On a polar rover a 40 kg wind turbine stands on a raised frame, and this member forms each long side of that frame. It is welded onto two posts of 40 mm square tube, whose centres are 500 mm apart. Measured from the front post's centre, two cross bearers of the same tube rest on top of it at 130 and 350 mm and are welded down. Cross ties join the two sides at the posts.

In a 25 m/s storm the turbine leans on one side, and each bearer then presses down with about 550 N. The ends stay accessible for plastic caps. The frame stands in drifting snow at -35 °C. Four are made a year.

This is a short beam on two posts, welded on every side, so a length of 6061 square tube does it: 40 x 40 x 3, the same width as posts and bearers, so that the side faces line up for welding.

The worst bending is under the rear bearer. The rear post carries 528 N at 150 mm, which is 79 N m. Over about 5,000 mm³ that gives 16 MPa, well within what welded 6061 takes.

It is sawn to 540 mm, which brings its ends flush with the posts' outer faces, so that each post is covered fully. Everything that meets it is welded, so it has no holes to weaken it.

The part in CadQuery (millimetres):

```python
"""Top rail, along x about its middle, which lies 250 mm behind the front post's centre; +x is the rear. POST_X gives the posts' places on the rover, not on this piece."""

import cadquery as cq

TUBE = 40
TUBE_WALL = 3
POST_X = (-215, 285)

TOP_RAIL_L = POST_X[1] - POST_X[0] + TUBE

result = (
    cq.Workplane("XY")
    .box(TOP_RAIL_L, TUBE, TUBE)
    .edges("|X")
    .fillet(TUBE_WALL)
    .cut(cq.Workplane("XY").box(TOP_RAIL_L, TUBE - 2 * TUBE_WALL, TUBE - 2 * TUBE_WALL))
)
```
